We need a spring part that locks a fibre adapter into a panel and lets go when squeezed from both sides; 500,000 a year. Datum: adapter centre, x along the plugs, ears toward +x, z up, mm.

The panel is 1.6 to 1.7 thick with a 15 wide cutout, and rests against the ears at x −2. The adapter enters it with its −x end first.

The housing is 14.8 wide, its underside at z −4.8. Side recesses have floors at y ±7.15, from x −9.05 to −2.4. A groove under the body, x −7.45 to −3.95, has its floor at z −4.35, rounded 0.8 into the sides. In each recess a barb stands 0.25 proud, x −3.55 to −3.0, z −1.5 to 2.05; its lower end is a ramp that reaches full height at z 0. Below z −3.6 a lip stands 0.1 proud, bevelled at its foot and cut through by the groove.

The part goes on from below and must lie inside the body's outline, except where it locks. It holds a 40 N pull, shared by both sides. Indoors, −40 to +85 °C.

Only 0.25 mm is free beside the body, so I use 0.2 mm extra-hard 301 spring strip, bent to a U that is 14.3 inside. A progressive die suits the number.

Each leg is 6.5 by 7.1 with a window that drops over the barb. The bridge is only 3.4 long, so the legs' shoulders rest on the lips.

A tongue 3 wide flares at 9.5 degrees toward the ears. The pair measures 15.76 across and catches 0.38 a side. The ends stand 1.94 from the ears, which clears the 1.7 panel.

Stress is the tight point. Squeezed 0.53 at the tip, to the recess floor, with a rigid root, it sees 1.5 x 190,000 x 0.2 x 0.53 / 4.06² = 1,830 MPa, above the 1,275 proof stress. The slits therefore run back to leave a band of 0.65 that flexes with the tongue. First articles must be checked for a set. Inside bend radii are 0.8 at the bridge and 1.6 at the tongues, to suit hard strip.

The part in OpenSCAD (millimetres):

```openscad
// Panel clip. The origin is midway between the legs, at x -5.7 from the adapter's centre; y and z are the adapter's.

$fn = 96;
eps = 0.01;

CLIP_PLAY = 0.05;
WIDTH = 14.8;
HEIGHT = 9.6;
TOP = HEIGHT / 2;
RECESS = 0.25;
STRIP = 0.2;  // SUS301-EH, proof stress 1275 MPa or more
// for hard strip, across and along its grain
BEND_R = 4 * STRIP;
TONGUE_R = 8 * STRIP;
LEG_L = 6.5;
LEG_H = 7.1;
BRIDGE_L = 3.4;
CORNER_R = 0.2;
// inside the U
CLIP_W = WIDTH - 2 * RECESS;
CLIP_DROP = TOP - RECESS - CLIP_PLAY;
// from the middle of the leg; three thicknesses wide
SLIT = 0.6;
SLIT_START = -2.3;
SLIT_END = 2.75;
// the toes spring out behind the thickest panel
TONGUE_BEND = -1.8;
TONGUE_W = 3;
RAMP = 3.2;
FLARE = 9.5;
TOE = 0.4;
WINDOW_H = TONGUE_W + 2 * SLIT;
TONGUE_END = TONGUE_BEND + RAMP * cos(FLARE) + TOE;

// The room inside the clip's U, seen along x.
module channel(grow = 0, over = 0) {
    w = CLIP_W + 2 * grow;
    r = BEND_R + grow;
    top = LEG_H / 2 + over;
    bottom = -CLIP_DROP - grow;
    hull() {
        for (side = [-1, 1])
            translate([side * (w / 2 - r), bottom + r])
                circle(r);
        translate([-w / 2, bottom + r])
            square([w, top - bottom - r]);
    }
}

// windowed legs on a narrower bridge
module side_view() {
    difference() {
        union() {
            offset(r = CORNER_R)
                square([LEG_L - 2 * CORNER_R, LEG_H - 2 * CORNER_R], center = true);
            translate([-BRIDGE_L / 2, -HEIGHT])
                square([BRIDGE_L, HEIGHT]);
        }
        // window
        translate([SLIT_START, -WINDOW_H / 2])
            square([SLIT_END - SLIT_START, WINDOW_H]);
        // slit ends
        for (side = [-1, 1])
            translate([SLIT_START, side * (TONGUE_W + SLIT) / 2])
                circle(SLIT / 2);
    }
}

module clip() {
    intersection() {
        rotate([90, 0, 90])
            linear_extrude(height = LEG_L, center = true)
                difference() {
                    channel(STRIP);
                    channel(over = eps);
                }
        rotate([90, 0, 0])
            linear_extrude(height = 2 * WIDTH, center = true)
                side_view();
    }
}

// the tongues flare toward the ears, and their toes stand square behind the panel;
// pressed in, each rocks on its bend, and its flat root and the band behind the slits share the strain
y = (CLIP_W + STRIP) / 2;
toe_y = y + RAMP * sin(FLARE);
half = STRIP / 2;

// centres of the tongue's two bends
mid_r = TONGUE_R + half;
setback = mid_r * tan(FLARE / 2);
bend_centre = [TONGUE_BEND - setback, y + mid_r];
toe_centre = [TONGUE_END - TOE + setback, toe_y - mid_r];

function arc(centre, r, from, to, steps = 8) =
    [for (i = [0:steps])
        let (a = from + (to - from) * i / steps)
        centre + r * [cos(a), sin(a)]];

module tongue() {
    linear_extrude(height = TONGUE_W, center = true)
        polygon(concat(
            [[SLIT_START - eps, y + half]],
            arc(bend_centre, TONGUE_R, -90, -90 + FLARE),
            arc(toe_centre, TONGUE_R + STRIP, 90 + FLARE, 90),
            [[TONGUE_END, toe_y + half], [TONGUE_END, toe_y - half]],
            arc(toe_centre, TONGUE_R, 90, 90 + FLARE),
            arc(bend_centre, TONGUE_R + STRIP, -90 + FLARE, -90),
            [[SLIT_START - eps, y - half]]
        ));
}

union() {
    clip();
    tongue();
    mirror([0, 1, 0]) tongue();
}
```
